- Function: locks a 650 mm guide rail to a cylinder barrel.
- Datum: bore axis; y toward the rail, z upward.
- The barrel's dovetail flank runs from y = 20, z = 11 down to y = 17.5, z = 9.6.
- The rail's flank leans the other way, from y = 26.1, z = 10.5 down to y = 28.4, z = 9.2. Between the flanks the rail has a flat at z = 10.5.
- The rail has thirteen M4 threads in that flat, at y = 23.6, 50 mm apart and centred on its length. The screw heads are Ø7 x 4 mm.
- A carriage passes above, with a wiper plate and a felt at each end that reach down to z = 18.6; everything must stay below that. The rail's head begins at y = 28.4.
- The carriage, 142 mm long, loads the rail with 675 N at y = 53, outward or along z. The worst case tips the rail and pulls this side off the barrel with about 1,060 N.
- Oily dust, -10 to +80 °C. 3,000 a year.

Two flanks that lean toward each other can be drawn together by one wedge. The strip straddles both and stays 0.6 mm off the rail's flat, so the screws load the flanks instead of bottoming.

A 60° flank turns 1,060 N of pull into 1,060 × 1.73 = 1,830 N of lift, and there are two flanks. About three screws lie under the carriage's length, so each gets some 1,220 N, a quarter of a class 8.8 M4's proof load.

The section is the same all along, so it is extruded in 6063-T6, then faced, drilled, counterbored and anodised. It is 10.5 mm wide, with its top at z = 18, 0.6 mm below the carriage's wiper plates and felts. Counterbores of Ø7.6 x 4.2 mm sink the 4 mm heads and leave 2.7 mm of metal under them. Ends and counterbore rims are chamfered.

CAD program (build123d, mm):

```python
"""Clamp strip."""

from math import radians, tan
from build123d import *

CLEAR = {3: 3.4, 4: 4.5, 5: 5.5}
BARREL_W = 40
DOVETAIL_W = 22
DOVETAIL_FLANK = 60
DOVETAIL_LEAN = 1 / tan(radians(DOVETAIL_FLANK))
DIE_R = 0.4  # least corner of an extrusion
RAIL_L = 650
PRISM_FOOT_Y = 28.4
RAIL_NECK_W, JAW_Y = 36, 17.8
RAIL_SCREW_M = 4
RAIL_SCREWS = 13
RAIL_SCREW_PITCH = 50
RAIL_SCREW_Y = 23.6
RAIL_SEAT_D, RAIL_SEAT_DEEP = 7.6, 4.2
RAIL_FACE_Z, RAIL_FLANK_Y, STRIP_DRAW, STRIP_PLAY = 10.5, 26.1, 0.6, 0.1
END_BREAK, SEAT_BREAK = 0.3, 0.2  # chamfers round the cut ends of rail and clamp strip, and on the counterbores
RAIL_SCREW_XS = [(k - (RAIL_SCREWS - 1) / 2) * RAIL_SCREW_PITCH for k in range(RAIL_SCREWS)]


def dovetail_z(y):
    """Half the width of the barrel's dovetail at y."""
    return DOVETAIL_W / 2 - (BARREL_W / 2 - y) * DOVETAIL_LEAN


def rail_flank_z(y):
    """The flank on the rail's foot at y; it slopes the other way from the dovetail's."""
    return RAIL_FACE_Z - (y - RAIL_FLANK_Y) * DOVETAIL_LEAN


def strip_outline():
    """The strip straddles the flanks of dovetail and rail, so that its screws wedge the two together."""
    top, face, under = PRISM_FOOT_Y - STRIP_PLAY, RAIL_NECK_W / 2, RAIL_FACE_Z + STRIP_DRAW
    root = BARREL_W / 2 + (under - DOVETAIL_W / 2) / DOVETAIL_LEAN
    return [(JAW_Y, face), (JAW_Y, dovetail_z(JAW_Y)), (root, under), (RAIL_FLANK_Y - STRIP_DRAW / DOVETAIL_LEAN, under), (top, rail_flank_z(top)), (top, face)]


def strip_section():
    with BuildSketch() as section:
        Polygon(*strip_outline(), align=None)
        fillet(section.vertices(), DIE_R)
    return section.sketch


section = strip_section()
with BuildPart() as strip:
    extrude(Plane.YZ * section, RAIL_L / 2, dir=(1, 0, 0), both=True)
    chamfer(strip.faces().filter_by(Axis.X).edges(), END_BREAK)
    with Locations(*[(x, RAIL_SCREW_Y, RAIL_NECK_W / 2) for x in RAIL_SCREW_XS]):
        CounterBoreHole(CLEAR[RAIL_SCREW_M] / 2, RAIL_SEAT_D / 2, RAIL_SEAT_DEEP)
    chamfer(strip.edges().filter_by(GeomType.CIRCLE).group_by(Axis.Z)[-1], SEAT_BREAK)

result = strip.part
```
